This upper frame plate of a small camera quadcopter ties eight M3 pillars, 45 and 90 mm from its centre on the four axes (front −y, left +x), and lies among four ducts about (±63.6, ±63.6) with 52.5 mm bore radius, 57.3 mm outer radius and rims that lie under its arms and rise 4 mm beside them with a 4.5 mm inlet radius. It carries a camera cover, with a 5.6 mm knuckle on an M3 pin at y = −60, 6.5 mm above the plate, and 8.2 x 2 mm feet over the left, right and rear inner pillars; a 14 x 26 mm transmitter housing at y = 67 with a flange 1.2 mm wide and 1.5 mm thick at its foot; and a 9 mm wide receiver pocket, tied below x = 68.5 with a 2.5 x 1 mm tie, its aerial rising at (78, 1.5). A 36 mm square board must lift out through its middle; 100 a year, up to 70 °C.

A flat ABS print suits 100 a year and the heat. The plate is 4 mm thick, level with the duct rims, and its arms carry on the 4.5 mm inlet rounding so that air enters evenly all round.

The central opening reaches 37 mm along the axes and 26 mm toward the front rotors, where the board's rounded corner needs 24.4 mm. That leaves rims 6.3 mm wide toward the hinge and 3.8 mm behind.

The hinge lugs span 13 mm with a 5.7 mm slot, so the pin's nut can draw them onto the knuckle as a friction hinge. Recesses 9 mm across and 2 mm deep take the cover's feet. The transmitter housing enters from below, and its flange lies in a 1.5 mm seat, trapped by the duct rims. The arm is only 2.5 mm wide on each side there and thins to an edge at the top, so it relies on those rims.

The model, in CadQuery:

```python
"""Top deck."""

import math
import cadquery as cq


def polar(radius, angle, *z):
    return (radius * math.cos(math.radians(angle)), radius * math.sin(math.radians(angle)), *z)


ROTOR_R = 90  # centre to each rotor
OUTER_R = 90  # centre to the outer pillars
INNER_R = 45  # centre to the inner pillars
M3_CLEAR = 3.4
M3_HEAD_CLEAR = 6.2
FIT = 0.2  # play between printed faces
WALL = 1.3  # two beads
LEAD_IN = 0.5
PILLAR_SINK = 0.5  # the pillars end so far under the deck, so that their screws clamp it to the ducts; the outer screws' heads sink as far
DECK_T = 4
BORE_R = 52.5
SKIN_R = 57.3
INLET_ROUND = 4.5
SEAM = 0.4  # between the lips and the deck
LUG_R = 5.5
LUG_EDGE = 1.2
INNER_ANGLE = math.degrees(math.atan2(INNER_R / math.sqrt(2), ROTOR_R - INNER_R / math.sqrt(2)))
OPENING_R, OPENING_CORNER = 37, 6  # over the boards
OPENING_REAR_ARC, OPENING_FRONT_ARC = 61.5, 64  # about the rotors; wider rims toward the hinge
SPIGOT_D, SPIGOT_H = 8.2, 2  # the canopy's feet in the deck
HINGE_Y, HINGE_RISE = -60, 6.5
HINGE_R = 3.7
HINGE_W = 13
HINGE_BLEND = 1
KNUCKLE_W = 5.6
HINGE_PLAY = 0.1  # the nut closes it, and the lugs grip the knuckle
HOLDER_W = 14
HOLDER_L = 26
HOLDER_Y = 67
HOLDER_CORNER = 2
HOLDER_FLANGE, HOLDER_FLANGE_T = 1.2, 1.5  # trapped between the deck and the ducts
RECEIVER_W = 6
RECEIVER_X = 68.5
POCKET_W = RECEIVER_W + 2 * (FIT + WALL)
TIE_W = 2.5
TIE_T = 1
AERIAL_X = 78
AERIAL_Y = 1.5
AERIAL_SLOT_L, AERIAL_SLOT_W = 10, 3


def sector(radius, start, end):
    return (
        cq.Workplane()
        .lineTo(*polar(radius, start))
        .threePointArc(polar(radius, (start + end) / 2), polar(radius, end))
        .close()
        .extrude(DECK_T)
    )


def lead_in(d):
    """The chamfer at the mouth of a bore that opens upward."""
    return cq.Workplane(obj=cq.Solid.makeCone(d / 2, d / 2 + LEAD_IN, LEAD_IN, cq.Vector(0, 0, -LEAD_IN)))


def four(body, radius, start=0):
    """The body at four places about the centre."""
    return cq.Workplane().polarArray(radius, start, 360, 4).eachpoint(lambda loc: body.val().moved(loc))


seam = math.degrees(SEAM / BORE_R)
deck = (
    cq.Workplane()
    .polygon(8, 2 * (ROTOR_R - SEAM))
    .extrude(DECK_T)
    .cut(four(sector(SKIN_R + SEAM, 180 - INNER_ANGLE - seam, 180 + INNER_ANGLE + seam), ROTOR_R, 45))
    .cut(four(cq.Workplane().circle(BORE_R + FIT).extrude(DECK_T), ROTOR_R, 45))
)
eye = cq.Workplane().circle(LUG_R).extrude(DECK_T).faces(">Z").edges().fillet(LUG_EDGE)
deck = deck.union(four(eye, OUTER_R))

# the arms carry on the rounding of the inlets
inlet = (
    cq.Workplane("XZ")
    .moveTo(0, DECK_T - INLET_ROUND)
    .lineTo(BORE_R, DECK_T - INLET_ROUND)
    .threePointArc(
        (BORE_R + INLET_ROUND * (1 - math.sqrt(0.5)), DECK_T - INLET_ROUND * (1 - math.sqrt(0.5))),
        (BORE_R + INLET_ROUND, DECK_T),
    )
    .lineTo(BORE_R + INLET_ROUND, DECK_T + 1)
    .lineTo(0, DECK_T + 1)
    .close()
    .revolve(360, (0, 0, 0), (0, 1, 0))
)
deck = deck.cut(four(inlet, ROTOR_R, 45))

# hinge lugs
lugs = (
    cq.Workplane("YZ", origin=(-HINGE_W / 2, HINGE_Y, DECK_T + HINGE_RISE))
    .moveTo(-HINGE_R, -HINGE_RISE - 1)
    .lineTo(-HINGE_R, 0)
    .threePointArc((0, HINGE_R), (HINGE_R, 0))
    .lineTo(HINGE_R, -HINGE_RISE - 1)
    .close()
    .moveTo(0, 0)
    .circle(M3_CLEAR / 2)
    .extrude(HINGE_W)
)
deck = (
    deck.union(lugs)
    .edges("|X")
    .filter(lambda e: abs(e.Center().z - DECK_T) < 0.01)
    .fillet(HINGE_BLEND)
)
deck = deck.cut(
    cq.Workplane(origin=(0, HINGE_Y, DECK_T))
    .box(KNUCKLE_W + HINGE_PLAY, 3 * HINGE_R, 2 * HINGE_RISE, centered=(True, True, False))
)

opening = cq.Workplane().circle(OPENING_R).extrude(DECK_T).rotate((0, 0, 0), (0, 0, 1), 45)
for bearing, arc in (
    (45, OPENING_REAR_ARC),
    (135, OPENING_REAR_ARC),
    (225, OPENING_FRONT_ARC),
    (315, OPENING_FRONT_ARC),
):
    opening = opening.cut(cq.Workplane(origin=polar(ROTOR_R, bearing, 0)).circle(arc).extrude(DECK_T))
deck = deck.cut(opening.edges("|Z").fillet(OPENING_CORNER))

screw = cq.Workplane().circle(M3_CLEAR / 2).extrude(DECK_T)
deck = deck.cut(four(screw, OUTER_R)).cut(four(screw, INNER_R))
deck = deck.cut(
    cq.Workplane(origin=(0, HOLDER_Y, 0))
    .box(HOLDER_W + 2 * FIT, HOLDER_L + 2 * FIT, DECK_T, centered=(True, True, False))
    .edges("|Z")
    .fillet(HOLDER_CORNER)
)
deck = deck.cut(
    cq.Workplane(origin=(AERIAL_X, AERIAL_Y, 0))
    .box(AERIAL_SLOT_W, AERIAL_SLOT_L, DECK_T, centered=(True, True, False))
    .edges("|Z")
    .fillet(0.6)
)
deck = deck.cut(
    cq.Workplane()
    .pushPoints([(RECEIVER_X, side * (POCKET_W + TIE_T) / 2) for side in (-1, 1)])
    .rect(TIE_W + 1, TIE_T + 1)
    .extrude(DECK_T)
)

# seat of the holder's flange
deck = deck.cut(
    cq.Workplane(origin=(0, HOLDER_Y, 0)).box(
        HOLDER_W + 2 * (HOLDER_FLANGE + FIT),
        HOLDER_L + 2 * (HOLDER_FLANGE + FIT),
        HOLDER_FLANGE_T,
        centered=(True, True, False),
    )
)

top = cq.Workplane(origin=(0, 0, DECK_T))
deck = deck.cut(four(top.circle(SPIGOT_D / 2 + 2 * FIT).extrude(-SPIGOT_H), INNER_R))
deck = deck.cut(four(lead_in(SPIGOT_D + 4 * FIT).translate((0, 0, DECK_T)), INNER_R))

# seats of the screws' heads
head = cq.Workplane(origin=(0, 0, DECK_T)).circle(M3_HEAD_CLEAR / 2).extrude(-PILLAR_SINK)
deck = deck.cut(four(head, OUTER_R))

result = deck
```
